Each hinge of a small robot hand turns on a hardened dowel of 2.01 mm. Design the bearing that sits in the hinge's lugs, two to a hinge. At 32 in a hand we need 9,600 a year.

The lugs are 1.6 mm thick or more, with a 3 mm H7 hole. Most have a recess in the outer face, 3.8 mm across and 0.25 deep; there the neighbouring part stands 0.1 mm off the lug on each side of the hinge. In one hinge the lug is 1.4 thick with a plain face, and the neighbour stands 0.35 off. The neighbour must rub on the bearing and not on the lug.

Worst load is 320 N across one bearing for a few seconds, at slow swings of up to 102°. Running clearance on the dowel should be about 0.03 mm, as play at the fingertip adds up from every hinge. They are oiled once at assembly. Nothing may work loose, and there is no room for a retaining ring.

For slow swings under high pressure with a single oiling, I choose phosphor bronze on the hard dowel. The load gives 320 / (2.01 × 1.6) = 100 MPa, which is high, but lasts only seconds.

The bush is turned from bar, with bore, seat and flange cut in one chucking, so they run true to each other. The seat is 3.016 ± 0.004 mm, and so 0.002 to 0.02 tight in an H7 hole; that press alone holds it. Pressing closes the bore by about 0.01, so I cut it to 2.05 for 2.04 in place, 0.03 over the dowel.

A flange, 3.7 across and 0.3 thick, stops the press at the right depth. In the 0.25 recess it stands 0.05 proud and becomes the face that the neighbour rubs on. The whole bush is 1.6 long, so its barrel ends just inside the lug. A small chamfer leads it into the hole.

The model, in build123d:

```python
"""Pivot bush."""

from build123d import *

ADD = Mode.ADD
Z = Vector(0, 0, 1)
PIN_RUN = 2.04
BUSH_D = 3
BUSH_L = 1.6
BUSH_FLANGE = (3.7, 0.3)
PIVOT_PRESS = 0.016
BUSH_CLOSES = 0.01
LEAD_IN = 0.3


def outline(corners):
    """A polygon; a third number rounds that corner."""
    with BuildSketch(mode=Mode.PRIVATE) as sketch:
        points = [c[:2] for c in corners]
        turning = sum(a[0] * b[1] - a[1] * b[0] for a, b in zip(points, points[1:] + points[:1]))
        Polygon(*(points if turning > 0 else points[::-1]), align=None)
        for u, v, radius in (c for c in corners if len(c) == 3 and c[2]):
            fillet(sketch.vertices().sort_by_distance((u, v, 0))[0], radius)
    return sketch.sketch


def turned(profile, at=(0, 0, 0), way=Z, mode=ADD):
    """Revolves (radius, height) points about an axis."""
    revolve(Plane(at, z_dir=way).location * (Plane.XZ * outline(profile)), Axis(at, way), mode=mode)


bore, r, chamfer, (flange, thick) = (PIN_RUN + BUSH_CLOSES) / 2, (BUSH_D + PIVOT_PRESS) / 2, LEAD_IN / 2, BUSH_FLANGE
with BuildPart() as bush:
    turned([(bore, 0), (r - chamfer, 0), (r, chamfer), (r, BUSH_L - thick), (flange / 2, BUSH_L - thick), (flange / 2, BUSH_L), (bore, BUSH_L)])

result = bush.part
```
